A small toothed pulley for the belt drives of a robot's forearm and wrist.

- Belt: HTD 5M, 9 mm wide. The driven wheels have 40, 36 and 24 teeth and must turn at 0.6, 0.67 and 1 times the motor's speed.
- Shaft: 14 mm, with a 5 mm key about 11.5 mm long. It stands 15.5 mm out from a shoulder and has an M5 thread in its end.
- A loose steel disc, clamped by that end screw, guards the belt's outer edge.
- On one of the shafts the shoulder is the inner ring of a 15 x 28 mm ball bearing; the pulley must not touch the outer ring, which begins at 24 mm diameter.
- A cover leaves 22 mm from the shoulder for pulley, disc and screw head.
- 5.7 N m at peak, up to about 5,000 rpm.
- Four per robot, 1,600 a year.

The three speed ratios all come out with 24 teeth, so one pulley serves every place. Its toothed diameter is 24 x 5 / π - 1.14 = 37.06 mm.

Only the inner rim is solid. It is 43 mm across and stands 1.5 mm above the belt's back. The outer end is open, so the cutter runs straight out of the grooves and a belt can be slipped on sideways before the disc is fitted. The toothed face is 12.5 mm wide for the 9 mm belt.

The hub is 22 mm across and 2 mm long, and so touches only the bearing's inner ring. The whole is 16 mm long, 0.5 mm more than the shaft, so the end screw clamps the pulley and not the shaft.

6061-T6 keeps the spinning mass low. The key stands 2 mm out of the shaft, so it presses with 5.7 / 0.007 = 814 N on about 23 mm², or 35 MPa. The blank is turned, the gaps are milled and the keyway is broached.

The model, in build123d:

```python
"""Motor pulley."""

import math
from typing import NamedTuple
from build123d import *

FRONT = (1, 0, 0)
NEAR = (0, 1, 0)
UP = (0, 0, 1)
ORIGIN = (0, 0, 0)
BREAK = 0.5  # chamfer of turned edges, unless the piece sets its own; this pulley has 0.3
KEYS = {12: (4, 1.8), 14: (5, 2.3), 19: (6, 2.8), 24: (8, 3.3)}  # DIN 6885: width, depth in the hub


def plane(at, way):
    """The plane through at that looks along way."""
    return Plane(at, x_dir=NEAR if way[0] and not way[1] else FRONT, z_dir=way)


def on(at, way, turn=0):
    return plane(at, way).location * Rot(0, 0, turn)


def step(at, way, far):
    return tuple(a + w * far for a, w in zip(at, way))


def polar(r, angle):
    return r * math.cos(math.radians(angle)), r * math.sin(math.radians(angle))


def spun(at, way, points):
    """The solid of a half section (r, along)."""
    section = Face(Wire.make_polygon([(r, 0, z) for r, z in points]))
    return plane(at, way) * Solid.revolve(section, 360, Axis.Z)


class SpigotSeal(NamedTuple):
    """The groove round a spigot of diameter d, in which an O-ring rides into its bore. The ring is squeezed by 25% and fills 78%."""
    d: float
    z: float
    cord: float = 2

    @property
    def bore(self):
        return round(self.d - 1.5 * self.cord)

    @property
    def walls(self):
        return self.z - 0.675 * self.cord, self.z + 0.675 * self.cord

    @property
    def place(self):
        return Pos(0, 0, self.z)


class Holes(NamedTuple):
    """Holes from points into the piece. kind: "drill", "ream" or "tap" (d is then the thread, deep its length). over: cast metal above the mouth. point: it ends in the drill's point."""
    name: str
    points: list
    way: tuple
    d: float
    deep: float
    kind: str = "drill"
    through: bool = False
    over: float = 0
    point: bool = False

    def screws(self, lift=0.0):
        return [on(step(p, self.way, lift), self.way) for p in self.points]


def tapped(name, points, way, m, deep=None, through=False, over=0):
    return Holes(name, points, way, m, deep or 2 * m, "tap", through, over)


class Turned(NamedTuple):
    """A round piece along z from start: the steps (diameter, length) of its outside and of its bore. nose: a taper (a side, length) at its end."""
    outside: list
    inside: list = ()
    start: float = 0
    edge: float = BREAK
    seal: SpigotSeal = None
    nose: tuple = ()

    @property
    def end(self):
        return self.start + sum(length for _, length in self.outside)

    def contour(self, bore=False):
        """(r, z) from start to end, with each edge broken."""
        steps, out = (self.inside, -1) if bore else (self.outside, 1)
        points, z = [], self.start
        for k, (d, length) in enumerate(steps):
            first, last = (not 0 <= n < len(steps) or (d - steps[n][0]) * out > 2.5 * self.edge for n in (k - 1, k + 1))
            points += [(d / 2 - out * self.edge, z), (d / 2, z + self.edge)] if first else [(d / 2, z)]
            z += length
            points += [(d / 2, z - self.edge), (d / 2 - out * self.edge, z)] if last else [(d / 2, z)]
        if self.nose and not bore:
            points[-2:] = [(d / 2, z - self.nose[1]), (d / 2 - self.nose[0], z)]
        return points


def turn(piece, mode=Mode.ADD):
    bore = piece.contour(True) if piece.inside else [(0, piece.start), (0, piece.end)]
    with BuildSketch(Plane.XZ) as half:
        Polygon(*piece.contour(), *bore[::-1], align=None)
    revolve(half.sketch, Axis.Z, mode=mode)
    if seal := piece.seal:
        add(spun(ORIGIN, UP, [(seal.bore / 2, seal.walls[0]), (seal.d / 2, seal.walls[0]), (seal.d / 2, seal.walls[1]), (seal.bore / 2, seal.walls[1])]), mode=Mode.SUBTRACT)


def keyway(bore, start, length):
    """A broached keyway on +x."""
    width, depth = KEYS[bore]
    with Locations((0, 0, start)):
        Box(bore / 2 + depth, width, length, align=(Align.MIN, Align.CENTER, Align.MIN), mode=Mode.SUBTRACT)


class Servo(NamedTuple):
    title: str
    frame: float
    length: float
    cap: float  # length of the encoder's cap
    flange: float
    pilot: float
    circle: float
    screw: int
    shaft: int
    shoulder: float
    reach: float
    end_screw: int
    grams: float

    @property
    def stack(self):
        """Where the winding begins and ends, and where the brake ends."""
        room = self.length - self.cap - self.flange
        return -self.flange - 4, -self.flange - round(0.66 * room), self.cap - self.length + 8

    def plug(self, encoder):
        """The mouth of the power plug or of the encoder's; the leads leave toward the flange."""
        size = 0.12 * self.frame + 6
        return (0, self.frame / 2 + size / 2 + 1, (self.cap / 2 if encoder else self.cap + 2 * size) - self.length), size

    @property
    def end_thread(self):
        return tapped("shaft end", [(0, 0, self.reach)], UP, self.end_screw, 2.5 * self.end_screw)


WITH = ", 24 V holding brake, 23-bit absolute encoder, thermistor"
SERVO_400 = Servo("AC servo motor 60 frame 400 W 1.3 Nm 6000 rpm" + WITH, 60, 116, 22, 7, 50, 70, 5, 14, 12, 27.5, 5, 1500)
HUB_LENGTH = 16  # of the whole pulley
BELT_PITCH = 5
GAP_DEEP, GAP_ROOT, GAP_FLANK, GAP_TIP = 2.2, 1.65, 6, 0.5  # the 5M groove: depth, root radius, flank angle, tip radius
MOTOR_TEETH = 24
PULLEY_HUB = 2
PULLEY_RIM = 1.5


def pulley_d(teeth):
    return round(teeth * BELT_PITCH / math.pi - 1.14, 2)


def pulley_steps(teeth):
    return [(pulley_d(teeth) + 6, PULLEY_RIM), (pulley_d(teeth), HUB_LENGTH - PULLEY_HUB - PULLEY_RIM)]


MOTOR_PULLEY = Turned([(22, PULLEY_HUB), *pulley_steps(MOTOR_TEETH)], [(SERVO_400.shaft, HUB_LENGTH)], edge=0.3)


def gap_side(teeth, inset=0.0):
    """One side of the tooth gap on +x, or of a path that lies inset from it: the root, both ends of the flank, and the middle and end of the tip's arc."""
    rim, along, across = pulley_d(teeth) / 2, Vector(polar(1, GAP_FLANK)), Vector(polar(1, GAP_FLANK + 90))
    root = Vector(rim - GAP_DEEP + GAP_ROOT, 0)
    beside = root + across * (GAP_ROOT + GAP_TIP)
    tip = beside + along * (math.sqrt(beside.dot(along) ** 2 + (rim - GAP_TIP) ** 2 - beside.length ** 2) - beside.dot(along))
    return [root - Vector(GAP_ROOT - inset, 0), root + across * (GAP_ROOT - inset), *(tip + way.normalized() * (GAP_TIP + inset) for way in (-across, tip.normalized() - across, tip))]


def grooves(teeth):
    root, foot, head, middle, end = gap_side(teeth)
    other = lambda p: Vector(p.X, -p.Y)
    gap = Face(Wire([Edge.make_three_point_arc(foot, root, other(foot)), Edge.make_line(other(foot), other(head)), Edge.make_three_point_arc(other(head), other(middle), other(end)),
                     *Wire.make_polygon([other(end), other(end) * 1.1, end * 1.1, end], close=False).edges(), Edge.make_three_point_arc(end, middle, head), Edge.make_line(head, foot)]))
    with BuildSketch(Plane.XY.offset(PULLEY_HUB + PULLEY_RIM)) as gaps:
        with PolarLocations(0, teeth, 180 / teeth):
            add(gap)
    extrude(gaps.sketch, HUB_LENGTH, dir=UP, mode=Mode.SUBTRACT)


profile = MOTOR_PULLEY
teeth = MOTOR_TEETH

with BuildPart() as pulley:
    turn(profile)
    grooves(teeth)
    keyway(SERVO_400.shaft, 0, HUB_LENGTH)

result = pulley.part
```
